- One closes each end of a heating core, holds its three tubes and ties it to a fan. Both ends take the same part.
- Datum: x from mid-width, y along the air's path from the outlet, h outward from a plane 38 from the core's middle (mm).
- Tubes 6.4 × 19 at x 0 and ±16.5, y 27, ending at h 1.5. Film-wrapped stacks, 3.6 × 15.6, go on to h 9.5; live bus bars lie at h 10.5.
- Fins: y 14.5 to 39.5, the last about 5.5 inside the datum plane. No air may bypass them.
- Fan: face at y 55, 3.5 screws at x ±35.75, h -2.25.
- Duct: 72 wide, its floor at h 12. Its side walls are notched from y 42 to the fan, h -6.8 to 2.3, to let fan lugs through.
- Housing screws, 2.9: x ±16, y 48.5, seat at h 12.4.
- Spring clip end: 7 wide, 0.8 thick, at y 45.4.
- Leads, 2.2 across, need strain relief.
- Tubes up to 190 °C. 40,000 a year.

The tubes can reach 190 °C beside live bars, so the bracket is PPS-GF40, injection moulded in a hot tool. One shape for both ends saves a second tool; each end uses the bosses it needs.

The part is a tray with 2 mm walls, open toward the fan. Sockets of 6.6 × 19.2 mm take the tube ends. Collars rise round the wrapped stacks to h 10.5, where the bus bars lie on them, and so separate bars from tubes.

On the fin side, four short ribs end the fin stack. A baffle between the fan lugs reaches down to the last fin. It is 3 mm thick, y 39.7 to 42.7, so that it joins the lugs and yet leaves a gap of only 0.2 mm behind the fins' edges; a 2 mm baffle on the lugs would leave 1.2 mm, and air would slip over the last fin. The lugs are 12.8 mm long, for about 10 mm of screw thread.

Two keyhole seats take the cut-out's leads through 1.6 mm throats. A slotted cleat, shut by the duct's floor, holds the third lead in a 2 mm slot and keeps pull off its weld. The keyhole seats do the same for the cut-out's welds: they are 1.9 mm across and squeeze the leads by 0.3 mm. Seats of 2.2 mm, as wide as the leads, would let them slide through and pull on the welds. Seats, collars and cleat lie in the line of draw; only the fan screw holes need a slide.

The part in CadQuery (millimetres):

```python
"""Core bracket."""

import cadquery as cq
from math import radians, tan

WIDTH = 100
LENGTH = 160
SEAM = 32
INNER_R = 0.7
PLAY = 0.2
WALL_R, THIN_WALL_R = 1.2, 1  # inside corners of the duct's 2.5 and this part's 2 mm walls
DRAFT = 0.5
SHUT_OFF = 3
PILOT = 2.55
BOSS_D = 7
DUCT, DUCT_FLOOR, DUCT_Y = (72, 100.5), 8.5, 6.7
CORE_Y, AXIS_Z, TUBE_XS = 27, 58.5, (-16.5, 0, 16.5)
FIN = (25, 70)
JAW_L = 16
FIN_STOP = 5.4
TUBE = (6.4, 19)
TUBE_L = 79
SLEEVE = (3.6, 15.6)
SLEEVE_L = 95
WELD_GAP = 1
BRACKET_Z, BRACKET_Y, BRACKET_T, COLLAR, TUBE_PLAY, SLEEVE_PLAY = 38, 9, 2, (9.6, 22), 0.1, 0.5
BEVEL, BEVEL_H, BAFFLE_Y, BAFFLE_T = 5, 3.5, 41.2, 3  # the baffle spans from the fins' edges to the lugs
CORE_SCREWS = [(-16, 48.5), (16, 48.5)]
LEAD_X = 8
CAP_H = 4
CLIP_T = 0.8
CLIP_TIP_W = 7
CLIP_KNEE = 16
CLIP_BEND = 4
FAN_Y = 55
FAN_PITCH = 71.5
LUG_W = 7.5
LUG_L = 12.8
LUG_PILOT = 3.1
COLLAR_H = SLEEVE_L / 2 + WELD_GAP - BRACKET_Z
FIN_BACK = CORE_Y + FIN[0] / 2
CLIP_Y = FIN_BACK + CAP_H
TRAY_H, TRAY_RIM_R = AXIS_Z - BRACKET_Z - DUCT_FLOOR - PLAY, WALL_R - PLAY
CORE_SEAT = DUCT_FLOOR - (CORE_SCREWS[0][1] - DUCT_Y) * tan(radians(DRAFT))
CHANNEL_W = 2
LEAD_D = 2.2
LEAD_SEAT_D = 1.9  # grips the lead
THROAT = 1.6
LEAD_IN = 15
SLOT_Y, CLEAT, CLEAT_X, CLEAT_Y, CLEAT_Z = 51.5, (7, 2), 26, 46, 12  # CLEAT_Z, like AXIS_Z and DUCT_FLOOR, counts from the housing's back


def run(height, angle):
    return height * tan(radians(angle))


def grown(size, by):
    return size[0] + 2 * by, size[1] + 2 * by


def pair(x, y):
    return [(-x, y), (x, y)]


def pad(size, start, end, at=((0, 0),), draft=0, r=0):
    """Bosses or pockets along z, narrowing by their draft from start to end. size: a diameter, two sides or a sketch."""
    if isinstance(size, cq.Sketch):
        sketch = size
    elif isinstance(size, tuple):
        sketch = cq.Sketch().rect(*size)
        if r:
            sketch = sketch.vertices().fillet(r).reset()
    else:
        sketch = cq.Sketch().circle(size / 2)
    plane = cq.Plane(origin=(0, 0, start), xDir=(1, 0, 0), normal=(0, 0, end - start))
    one = cq.Workplane(plane).placeSketch(sketch).extrude(abs(end - start), taper=draft).val()
    return cq.Workplane(obj=cq.Compound.makeCompound([one.translate(cq.Vector(x, y, 0)) for x, y in at]))


def across(profile, width):
    """A (y, z) profile, extruded to a width about the middle."""
    return cq.Workplane("YZ").polyline(profile).close().extrude(width / 2, both=True)


def keyhole(d, length):
    """A round seat for leads, which are pressed in one by one through a flared throat along y."""
    mouth = THROAT / 2 + run(length - d / 2, LEAD_IN)
    half = THROAT / 2
    throat = [(-half, 0), (half, 0), (half, d / 2), (mouth, length), (-mouth, length), (-half, d / 2), (-half, 0)]
    return cq.Sketch().circle(d / 2).polygon(throat).clean()


width, depth = DUCT[0] - 2 * PLAY, FAN_Y - BRACKET_Y
middle, tubes, lug_z = (FAN_Y + BRACKET_Y) / 2, [(x, CORE_Y) for x in TUBE_XS], FAN_PITCH / 2 - BRACKET_Z
lugs, seat = pair(FAN_PITCH / 2, FAN_Y - LUG_L / 2), AXIS_Z - BRACKET_Z - CORE_SEAT
baffle_front = BAFFLE_Y - BAFFLE_T / 2

# Tray for the bus bars, open toward the fan; its rim follows the duct's round corners
bracket = pad((width, depth), TRAY_H, 0, [(0, middle)], DRAFT)
bracket = bracket.cut(across([(BRACKET_Y, 0), (BRACKET_Y + BEVEL, 0), (BRACKET_Y, BEVEL_H)], width))
bracket = bracket.edges(
    cq.selectors.BoxSelector((-WIDTH, 0, -1), (WIDTH, FAN_Y - 1, TRAY_H - 1))
).fillet(THIN_WALL_R + BRACKET_T)
bracket = bracket.solids().faces(">Y or >Z").shell(-BRACKET_T)
bracket = bracket.edges(">Z").edges("<Y").fillet(TRAY_RIM_R)

# The room over the bracket's plate, behind the sloped ends of its side walls
bracket = bracket.cut(
    across(
        [(FIN_BACK, BRACKET_T), (LENGTH, BRACKET_T), (LENGTH, SEAM), (FIN_BACK - run(SEAM, SHUT_OFF), SEAM)],
        2 * WIDTH,
    )
)

# Fan lugs, the baffle between them against air passing over the last fin, and ribs that the fins are pressed against
bracket = (
    bracket.union(pad((FAN_PITCH, FAN_Y - FIN_BACK), 0, BRACKET_T, [(0, (FAN_Y + FIN_BACK) / 2)]))
    .union(pad((LUG_W, LUG_L), 0, BRACKET_T, lugs))
    .union(pad((LUG_W, LUG_L), 0, lug_z - LUG_W / 2, lugs, DRAFT))
    .union(pad((FAN_PITCH, BAFFLE_T), 0, -FIN_STOP, [(0, BAFFLE_Y)], DRAFT))
    .union(
        across(  # bevel at the baffle's front root, where the plate is flat
            [
                (baffle_front - THIN_WALL_R, 0),
                (baffle_front + THIN_WALL_R, 0),
                (baffle_front + THIN_WALL_R, -2 * THIN_WALL_R),
            ],
            FAN_PITCH - LUG_W,
        )
    )
)
bracket = bracket.edges(
    cq.selectors.BoxSelector(
        (BRACKET_T - FAN_PITCH / 2, FIN_BACK + 1, 1 - FIN_STOP), (FAN_PITCH / 2 - BRACKET_T, FAN_Y - 1, 1)
    )
).fillet(THIN_WALL_R)
bracket = bracket.union(
    pad((1.5, JAW_L), 0, -FIN_STOP, [((k - 1.5) * TUBE_XS[-1], CORE_Y) for k in range(4)], DRAFT)
)
bracket = bracket.edges(
    cq.selectors.BoxSelector((-30, CORE_Y - JAW_L / 2 - 1, -0.5), (30, CORE_Y + JAW_L / 2 + 1, 0.5))
).fillet(INNER_R)
bracket = bracket.cut(
    cq.Workplane("XZ", origin=(0, FAN_Y, 0))
    .pushPoints(pair(FAN_PITCH / 2, lug_z))
    .circle(LUG_PILOT / 2)
    .extrude(LUG_L - BRACKET_T, taper=DRAFT)
)

# Screw bosses, tube sockets, clip slot
bracket = bracket.union(pad(BOSS_D, BRACKET_T, seat, CORE_SCREWS, DRAFT)).union(
    pad(COLLAR, BRACKET_T, COLLAR_H, tubes, DRAFT, r=2)
)
bracket = bracket.edges(
    cq.selectors.BoxSelector(
        (-25, CORE_Y - COLLAR[1] / 2 - 0.5, BRACKET_T - 0.5), (25, FAN_Y - 1, BRACKET_T + 0.5)
    )
).fillet(THIN_WALL_R)
bracket = (
    bracket.cut(pad(PILOT, seat, BRACKET_T, CORE_SCREWS, DRAFT))
    .cut(pad(grown(TUBE, TUBE_PLAY), 0, TUBE_L / 2 - BRACKET_Z + PLAY, tubes, r=0.5))
    .cut(pad(grown(SLEEVE, SLEEVE_PLAY), 0, COLLAR_H, tubes, DRAFT, r=THIN_WALL_R))
)
clip_y = CLIP_Y + run(BRACKET_Z + BRACKET_T - CLIP_KNEE, CLIP_BEND) + CLIP_T - 0.6
bracket = bracket.cut(pad((CLIP_TIP_W + 2 * PLAY, 1.2), 0, BRACKET_T, [(0, clip_y)]))

# Seats for the cut-out's leads, and a cleat for the neutral, which the duct's floor shuts; they keep pull off the welds
bracket = bracket.cut(pad(keyhole(LEAD_SEAT_D, FAN_Y - SLOT_Y), 0, BRACKET_T, pair(LEAD_X, SLOT_Y)))
bracket = bracket.union(pad(CLEAT, BRACKET_T, TRAY_H, [(CLEAT_X, CLEAT_Y)], DRAFT))
bracket = bracket.edges(
    cq.selectors.BoxSelector(
        (CLEAT_X - 4, CLEAT_Y - 2, BRACKET_T - 0.5), (CLEAT_X + 4, CLEAT_Y + 2, BRACKET_T + 0.5)
    )
).fillet(INNER_R)
channel_z = AXIS_Z - BRACKET_Z - CLEAT_Z - LEAD_D / 2
bracket = bracket.cut(pad((CHANNEL_W, 2 * CLEAT[1]), TRAY_H, channel_z, [(CLEAT_X, CLEAT_Y)], DRAFT))
bracket = (
    bracket.edges("|Y")
    .edges(
        cq.selectors.BoxSelector(
            (CLEAT_X - CHANNEL_W, CLEAT_Y - 2, channel_z - 0.5), (CLEAT_X + CHANNEL_W, CLEAT_Y + 2, TRAY_H + 0.5)
        )
    )
    .fillet(INNER_R)
)

result = bracket
```
